Aerated-concrete blocks ride in an open bin on a site vehicle; this is the bin's bottom. Datum: mid-vehicle, x lengthwise, z from the ground.

- End walls stand at x −1,073 and 275, side walls at y ±630. They are steel sheet.
- It rests on two rails, top at z 588, outer faces at y ±628.5. They have M5 threads at x −860, −330 and 200, y ±595.
- Blocks weigh 4,900 N in all and stand on four rubber strips, 60 mm wide and 1,150 mm long across the middle, at x −900, −535, −270 and 0. A cross tube 50 mm wide lies under each, top at z 588.
- Body panels below end at z 564, with their outer faces at y ±630.
- Rain must run out, but not into the electrics between x −545 and 545.
- 40 a year.

Every strip of blocks stands over a cross tube, so the sheet is squeezed rather than bent. That allows 1.5 mm DC01, laser-cut and bent, which also welds well to the sheet walls.

The floor is 1,348 mm long and 1,265 mm wide. Both long edges turn down 23.5 mm, outside the rails with 2.5 mm to spare. They end at z 566, 2 mm above the body panels, so water from the bin's side drips outside the rails.

Six holes of 6.5 mm take the M5 screws and leave room for the frame's welding errors. Four of them, at x −330 and 200, lie over the electrics, and a bare screw head doesn't keep water out of a hole 1.5 mm wider than its screw. So all six screws are set in polyurethane sealant, which fills the hole and lies under the head. A screw that has been taken out goes back in with fresh sealant.

Two 20 mm drains lie at x −1,000, y ±110, 455 mm beyond the electrics. Water reaches them round the ends of the rubber strips. The floor has no fall, so some water stays until the vehicle tilts or it dries.

CAD program (FreeCAD, mm):

```python
"""Bin floor."""

import math
import FreeCAD as App
import Part
from FreeCAD import Vector

CLEAR = {3: 3.4, 4: 4.5, 5: 5.5, 6: 6.6, 8: 9, 10: 11, 12: 13.5}  # ISO 273 medium
HALF_W = 630
BEND_R = 2
FLOOR_Z = 588
BELT_Z = 565
BIN_X = (-1073, 275)
FLOOR_T = 1.5
BIN_SCREW_Y = 595
BIN_SCREWS = (-860, -330, 200)
DRAINS, DRAIN_D = [(-1000, -110), (-1000, 110)], 20  # the bin is a welded tub, and drains clear of the electrics


def holes(piece, places, d, deep):
    """Holes into the piece, down the -z of each place."""
    return piece.cut([Part.makeCylinder(d / 2, deep, place, Vector(0, 0, -1)) for place in places])


def bin_screw_places(z):
    return [Vector(x, way * BIN_SCREW_Y, z) for x in BIN_SCREWS for way in (-1, 1)]


x0, x1 = BIN_X
y, top = HALF_W + 2.5, FLOOR_Z + FLOOR_T
low = BELT_Z + 1
bend_y, bend_z = y - BEND_R - FLOOR_T, top - BEND_R - FLOOR_T  # centre of the bends


def bend(way, r):
    """A quarter arc from the skirt on the given side up to the floor."""
    s = r * math.sqrt(0.5)
    return Part.Arc(
        Vector(x0, way * (bend_y + r), bend_z),
        Vector(x0, way * (bend_y + s), bend_z + s),
        Vector(x0, way * bend_y, bend_z + r),
    ).toShape()


def line(a, b):
    return Part.LineSegment(Vector(x0, *a), Vector(x0, *b)).toShape()


inner_y, under = y - FLOOR_T, top - FLOOR_T
profile = Part.Wire([
    line((y, low), (y, bend_z)),
    bend(1, BEND_R + FLOOR_T),
    line((bend_y, top), (-bend_y, top)),
    bend(-1, BEND_R + FLOOR_T),
    line((-y, bend_z), (-y, low)),
    line((-y, low), (-inner_y, low)),
    line((-inner_y, low), (-inner_y, bend_z)),
    bend(-1, BEND_R),
    line((-bend_y, under), (bend_y, under)),
    bend(1, BEND_R),
    line((inner_y, bend_z), (inner_y, low)),
    line((inner_y, low), (y, low)),
])
floor = Part.Face(profile).extrude(Vector(x1 - x0, 0, 0))
floor = holes(floor, bin_screw_places(top), CLEAR[5] + 1, FLOOR_T)  # the screws are set in sealant, which fills these holes
floor = holes(floor, [Vector(px, py, top) for px, py in DRAINS], DRAIN_D, FLOOR_T)

result = floor
Part.show(result)
```
